This is the vertical arm of a sprue picker. It slides 550 mm up and down past a carriage and carries the wrist and gripper.

Datum: the arm's front face and its lower end. A size 15 profile rail, 760 mm long, is screwed to the front from 28 mm up, with M3 screws every 40 mm. The wrist's foot is screwed to the front face at the lower end. A hose bracket goes on the right side, 778 and 808 mm up. An M4 screw in the left side, 141 mm up, is the flag for a switch on the carriage; its head stands out 4 mm and passes through the carriage's window with the arm. Another M4 screw, in the front, 10.5 mm left of the middle and 791.5 mm up, keeps the depth stop, a clamp on the rail, from sliding off the rail's top end. A plastic cap goes on the arm's top end, with two M4 screws. Three 4 mm air tubes and a 2.5 mm lead must run down the arm, protected.

The carriage leaves a window 40 mm wide, and an air cylinder stands 21.5 mm behind the front face. The arm also slides past the cylinder's bracket, 20 mm behind the front face, and its nose nut, a corner of which comes as near as 19.4 mm. With the arm down, 133 N may pull sideways at the gripper, 817 mm below the lower guide block. Each of the 300 machines a year takes one arm, 822 mm long.

One constant section over 822 mm, about 250 m a year, points to an extrusion of my own. I choose 6063-T6, anodised.

The outside is 30 x 18 mm, which leaves 5 mm each side in the window and 3.5 mm to the cylinder. The tightest places are 1 mm beside the flag screw's head, 2 mm to the cylinder's bracket and 1.4 mm to its nut. The front wall is 5 mm thick for the rail's M3 threads. The hollow behind it takes the tubes and the lead. To its left and right the metal stays about 8 mm thick, with a 3.3 mm port in each side. The ports are ready for M4 threads at the top end, and the thick sides take the foot's four M5 screws, 13 mm deep.

Sideways, 133 N x 817 mm is 109 N m. On about 2400 mm³ that makes 45 MPa. Stiffness is the weaker point: the gripper gives way by about 8 mm, with the rail's help counted. I accept that, since it happens only when a sprue sticks.

The part in build123d (millimetres):

```python
"""Arm profile. Its front face lies at y = -11 and looks towards -y; its lower end lies at z = -92, and x = 0 is its middle."""

import math
from build123d import *

CUT = Mode.SUBTRACT
X, Y, Z = Vector(1, 0, 0), Vector(0, 1, 0), Vector(0, 0, 1)
SIDES = (-1, 1)
PITCH = {3: 0.5, 4: 0.7, 5: 0.8, 6: 1, 8: 1.25, 10: 1.5, 12: 1.75}  # ISO 261 coarse threads
CARRIAGE_H = 24
WINDOW_Y = (-37, 38)
PLATE_T = 10
RAIL_BLOCK_H = 16
RAIL_Z = (-64, 696)
RAIL_PITCH = 40
RAIL_HOLES = list(range(RAIL_Z[0] + RAIL_PITCH // 2, RAIL_Z[1], RAIL_PITCH))
LIFT_BUFFER_TOP = 132
LIFT_BUFFER_STROKE = 20
LIFT = 550
PLATE_BACK = WINDOW_Y[0] + PLATE_T
ARM_FRONT = PLATE_BACK + RAIL_BLOCK_H
ARM_W, ARM_DEEP, ARM_Z, ARM_WALL, ARM_FRONT_WALL = 30, 18, (-92, 730), 2.8, 5
ARM_PORTS, ARM_PORT_D = [(s * 10.5, ARM_FRONT + 10) for s in SIDES], 3.3  # screw ports
FOOT_SCREWS, FOOT_THREAD, FLAG_Z = [(x, z) for x, _ in ARM_PORTS for z in (-86, -74)], 13, CARRIAGE_H + 25
ARM_CAP_THREAD = 9
HEAD_SCREWS_Z = (686, 716)
STOP_Z = LIFT_BUFFER_TOP - LIFT_BUFFER_STROKE + LIFT
STOP_H = 34


def frame(origin, way=Z, x=None):
    """A place whose z axis points along way."""
    return Plane(origin=origin, z_dir=way, x_dir=x).location


def point(axis, u, v, w):
    """The point at w along axis; u and v are the other two coordinates, in the order x, y, z."""
    return Vector(w, u, v) if axis == X else Vector(u, w, v) if axis == Y else Vector(u, v, w)


def rounded(corners, axis=Z, level=0):
    """A sketch square to axis through corners (u, v) or (u, v, radius)."""
    spots, runs = [point(axis, *c[:2], level) for c in corners], []
    for k, corner in enumerate(corners):
        here, radius = spots[k], corner[2] if len(corner) > 2 else 0
        back, on = (spots[k - 1] - here).normalized(), (spots[(k + 1) % len(spots)] - here).normalized()
        half = math.radians(back.get_angle(on)) / 2
        reach, middle = radius / math.tan(half), radius / math.sin(half) - radius
        runs.append((here + back * reach, here + (back + on).normalized() * middle, here + on * reach) if radius else (here,))
    arcs = [Edge.make_three_point_arc(*run) for run in runs if len(run) > 1]
    lines = [Edge.make_line(a[-1], b[0]) for a, b in zip(runs, runs[1:] + runs[:1]) if (a[-1] - b[0]).length > 1e-6]
    return Face(Wire(arcs + lines))


def oblong(u, v, radius=0):
    return [(u[0], v[0], radius), (u[1], v[0], radius), (u[1], v[1], radius), (u[0], v[1], radius)]


def about(middle, size):
    return middle - size / 2, middle + size / 2


def mirrored(half):
    """A whole outline from its half at positive u."""
    return half + [(-u, *rest) for u, *rest in half[::-1]]


def prism(corners, axis, span, mode=Mode.ADD):
    extrude(rounded(corners, axis, span[0]), span[1] - span[0], dir=axis, mode=mode)


def rounds(d, axis, span, spots=((0, 0),), mode=Mode.ADD):
    with Locations(*[frame(point(axis, *spot, sum(span) / 2), axis) for spot in spots]):
        Cylinder(d / 2, abs(span[1] - span[0]), mode=mode)


def holes(d, axis, span, spots=((0, 0),)):
    rounds(d, axis, span, spots, CUT)


def tapped(d, axis, face, depth, spots=((0, 0),)):
    """Blind threads from face, over a tap drill that goes two pitches further; a negative depth runs against axis."""
    holes(d, axis, (face, face + depth), spots)
    holes(round(d - PITCH[d] + 0.01, 1), axis, (face, face + depth + math.copysign(2 * PITCH[d], depth)), spots)


def arm_section():
    """Outline and void of the arm's profile."""
    front, back, side = ARM_FRONT + ARM_FRONT_WALL, ARM_FRONT + ARM_DEEP - ARM_WALL, ARM_W / 2 - ARM_WALL
    port_x, port_y = ARM_PORTS[1]
    void = [(port_x - 3.6, front, 1), (port_x - 3.6, port_y + 3.3, 2), (side - 3, back, 0.5)]
    return oblong(about(0, ARM_W), (ARM_FRONT, ARM_FRONT + ARM_DEEP), 1.5), mirrored(void)


ARM_SIDE_Y = ARM_PORTS[0][1]
STOP_LIMIT = (ARM_PORTS[0][0], STOP_Z + STOP_H + 3.5)  # a screw's head keeps the depth stop from sliding off the rail's top end

outline, void = arm_section()
with BuildPart() as arm:
    prism(outline, Z, ARM_Z)
    prism(void, Z, ARM_Z, CUT)  # tubes and the grip switch's lead run down it
    holes(ARM_PORT_D, Z, ARM_Z, ARM_PORTS)
    holes(4, Z, (ARM_Z[1] - ARM_CAP_THREAD, ARM_Z[1]), ARM_PORTS)
    holes(3, Y, (ARM_FRONT, ARM_FRONT + ARM_FRONT_WALL + 1), [(0, z) for z in RAIL_HOLES])
    tapped(4, Y, ARM_FRONT, 8, [STOP_LIMIT])
    tapped(5, Y, ARM_FRONT, FOOT_THREAD, FOOT_SCREWS)
    holes(4, X, (-ARM_W / 2, 0), [(ARM_SIDE_Y, FLAG_Z)])
    holes(4, X, (0, ARM_W / 2), [(ARM_SIDE_Y, z) for z in HEAD_SCREWS_Z])

result = arm.part
```
